- Lets the user clip lamps and sensors to the side of a robot's turning camera.
- Accessories follow MIL-STD-1913: 21.2 mm wide, cross slots 5.2 mm wide and 3 deep at a pitch of 10.
- Datum: midway between two M4 threads, 40 mm apart along the rail, in the camera housing's flat side. The wall there is 5 mm thick, and the threads go right through it into the sealed housing.
- Room: the flat is 88 mm long. A sealed joint of the housing, which must stay free, runs parallel to the threads' line, 14 mm to one side.
- Load: 0.5 kg of accessories, 10 g shocks, so 49 N.
- Outdoors, often wet.
- 60 pieces a year.

The standard fixes the section, and rail stock in 6061 is sold with it. For 60 pieces a year I cut that stock, unslotted, to length, mill the slots and the two counterbored screw holes, and anodise it.

At 80 mm it stays on the 88 mm flat and has seven slots. Its half width of 10.6 mm keeps 3.4 mm from the housing's joint.

Two M4 screws 40 mm apart are ample for 49 N. Their counterbores go down to 3 mm above the sole, so a screw 8 mm long fills the housing's 5 mm wall and doesn't reach through. Both screws get a sealing thread lock, which keeps water out of the housing.

The screws fall in two of the slots. A cap head is 4 mm high and stands 0.7 mm above the slot's floor there, so clamps with a full-depth cross bar use the other five.

The part in OpenSCAD (millimetres):

```openscad
// Short rail.

$fn = 96;

CLEAR = 4.5;    // M4
HEAD = 7;
RAIL_SECTION = [[-7.8, 0], [7.8, 0], [7.8, 3], [10.6, 5.6], [10.6, 6.3], [7.8, 9.3], [-7.8, 9.3], [-10.6, 6.3], [-10.6, 5.6], [-7.8, 3]];
eps = 0.01;

length = 80;
height = 9.3;
hole = 20;
slot_width = 5.2;
slot_floor = 6.3;
bore_floor = 3;

module counterbored(mouth, floor, far) {
    translate([0, 0, far - eps])
        cylinder(d = CLEAR, h = mouth - far + 2 * eps);
    translate([0, 0, floor])
        cylinder(d = HEAD + 1, h = mouth - floor + eps);
}

difference() {
    rotate([90, 0, 90])
        linear_extrude(length, center = true)
            polygon(RAIL_SECTION);

    for (x = [10 - length / 2 : 10 : length / 2 - 10])
        translate([x - slot_width / 2, -11, slot_floor])
            cube([slot_width, 22, height - slot_floor + eps]);

    for (x = [-hole, hole])
        translate([x, 0, 0])
            counterbored(height, bore_floor, 0);
}
```
